Closing the top of a 40 mm bore cylinder and hanging it in its frame: that is this part's work. 50 a year.

Datum: cylinder axis, and the part's lower face. The barrel, 50 mm outside, enters 8 mm from below with an O-ring near its end. Four M8 screws come up from the lower end at (±22, ±23), reaching 15 mm in, and pull with up to 24 kN together. Oil above the piston pushes the cap up with 11.3 kN at 90 bar.

Two frame plates, 64 mm apart in x, hold it by 16 mm pins along x, at y ±45 and 28 mm up. A valve with a G1/4 banjo bolt sits flat on the side facing +x, on the axis plane, 24 mm up; the bolt enters 11 mm. The piston stops against the cap and must start again from there. There is room to y ±75 and 65 mm up.

One block does three jobs: lid, hanger and valve seat. At this number I mill it from S355 bar; a casting would need a pattern for little saving.

It is 62 mm wide, so it slips between the plates with 1 mm a side. Seen across, it grows from a 66 mm foot to 120 mm at the ears. Each ear keeps 7 mm of steel outside its pin bore. Pin shear is low: 11.3 kN over four planes of 16 mm is 14 MPa.

The barrel seat is 50 mm across and 8 deep, with a 30° cone at its mouth that leads the O-ring in. Behind it a recess, 28 mm across and 2 mm deep, lets oil spread over a resting piston and start it.

The G1/4 port opens in the flat side. A 6 mm drilling from it meets an 8 mm one from the recess. The M8 threads are 17.5 mm deep.

CAD program (build123d, mm):

```python
"""Cylinder cap."""

import functools
import math
from build123d import *

M8 = (8, 1.25)
G14 = (13.16, 1.337)
LEAD_IN = 0.5
PIN_D = 16
SEAT_LEAD = (0.9, 30)  # the cone that leads the barrel's O-ring in: step in radius, angle to the axis
BARREL_D = 50
SPIGOT = 8
BLOCK_W = 62
CAP_L = 120
CAP_H = 44
CAP_RECESS = (28, 2)
CAP_PIN_Y, CAP_PIN_H = 45, 28
CAP_PORT_H = 24
TIE_X, TIE_Y = 22, 23
BANJO_THREAD = 11
UP = (0, 0, 1)
ON_BASE = (Align.CENTER, Align.CENTER, Align.MIN)
SIDES = (-1, 1)


def facing(at, way):
    """The place at a point whose z runs along way."""
    return Plane(at, z_dir=way).location


def drilled(at, along, d, depth, **more):
    return dict(at=tuple(at), along=tuple(along), d=d, depth=depth, **more)


def reamed(at, along, d, depth):
    return drilled(at, along, d - (0.2 if d <= 13 else 0.5), depth + 1, ream=d, countersink=d + 2 * LEAD_IN)


def tapped(at, along, thread, length):
    core = thread[0] - thread[1]
    return drilled(at, along, round(core, 1) if core <= 13 else round(2 * core) / 2, length + 2 * thread[1], tap=thread[0], pitch=thread[1], tap_depth=length)


def hole_tool(hole):
    """What a drill, with its reamer, tap or countersink, takes away."""
    r, depth = hole.get("ream", hole["d"]) / 2, hole["depth"]
    mouth = [(r, -0.5)]
    if "tap" in hole:
        mouth = [(hole["tap"] / 2, -0.5), (hole["tap"] / 2, hole["tap_depth"]), (r, hole["tap_depth"])]
    elif "countersink" in hole:
        mouth = [(hole["countersink"] / 2 + 0.5, -0.5), (r, hole["countersink"] / 2 - r)]
    floor = [(r, depth)] if 2 * r - hole["d"] < 0.4 else [(r, depth - 0.5), (hole["d"] / 2, depth - 0.5), (hole["d"] / 2, depth)]
    outline = [(0, -0.5), *mouth, *floor, (0, depth + floor[-1][0] / math.tan(math.radians(hole.get("angle", 118) / 2)))]
    return Solid.revolve(Face(Wire.make_polygon([(x, 0, z) for x, z in outline])), 360, Axis.Z).moved(facing(hole["at"], hole["along"]))


def cut_holes(holes):
    add([hole_tool(hole) for hole in holes], mode=Mode.SUBTRACT)


def turned(outline, mode=Mode.ADD, axis=Axis.Z):
    """A closed outline of (radius, height), revolved."""
    corners = [(r, 0, h) if axis == Axis.Z else (r, h, 0) for r, h in outline]
    revolve(Face(Wire.make_polygon(corners)), axis=axis, mode=mode)


def rounded(corners):
    """A face from corners (x, y) or (x, y, radius)."""
    face = Face(Wire.make_polygon([(*c[:2], 0) for c in corners]))
    face = face if face.normal_at().Z > 0 else -face
    for x, y, *radius in corners:
        if radius:
            face = face.fillet_2d(radius[0], [face.vertices().sort_by_distance((x, y, 0))[0]])
    return face


def mirrored(half):
    return [*half, *[(-c[0], *c[1:]) for c in reversed(half)]]


TIE_PLACES = [(a * TIE_X, b * TIE_Y) for a in SIDES for b in SIDES]
CAP_HOLES = [
    *[tapped((x, y, 0), UP, M8, 17.5) for x, y in TIE_PLACES],
    *[reamed((BLOCK_W / 2, s * CAP_PIN_Y, CAP_PIN_H), (-1, 0, 0), PIN_D, BLOCK_W) for s in SIDES],
    tapped((BLOCK_W / 2, 0, CAP_PORT_H), (-1, 0, 0), G14, BANJO_THREAD + 3),
    drilled((BLOCK_W / 2, 0, CAP_PORT_H), (-1, 0, 0), 6, BLOCK_W / 2),
    drilled((0, 0, SPIGOT + CAP_RECESS[1]), UP, 8, CAP_PORT_H - SPIGOT + 1)]
SEAT_LEAD_L = SEAT_LEAD[0] / math.tan(math.radians(SEAT_LEAD[1]))


def cap_outline():
    """Seen along x: a foot on the barrel and an ear for each pin."""
    return rounded(mirrored([(33, 0, 2), (CAP_L / 2, CAP_PIN_H - 9, 12), (CAP_L / 2, CAP_H, 12)]))


@functools.cache
def make_cylinder_cap():
    seat = BARREL_D / 2
    with BuildPart() as cap:
        extrude(Plane.YZ * cap_outline(), amount=BLOCK_W / 2, both=True)
        turned([(0, 0), (seat + SEAT_LEAD[0], 0), (seat, SEAT_LEAD_L), (seat, SPIGOT), (0, SPIGOT)], Mode.SUBTRACT)
        Cylinder(CAP_RECESS[0] / 2, SPIGOT + CAP_RECESS[1], align=ON_BASE, mode=Mode.SUBTRACT)
        cut_holes(CAP_HOLES)
    return cap.part


result = make_cylinder_cap()
```
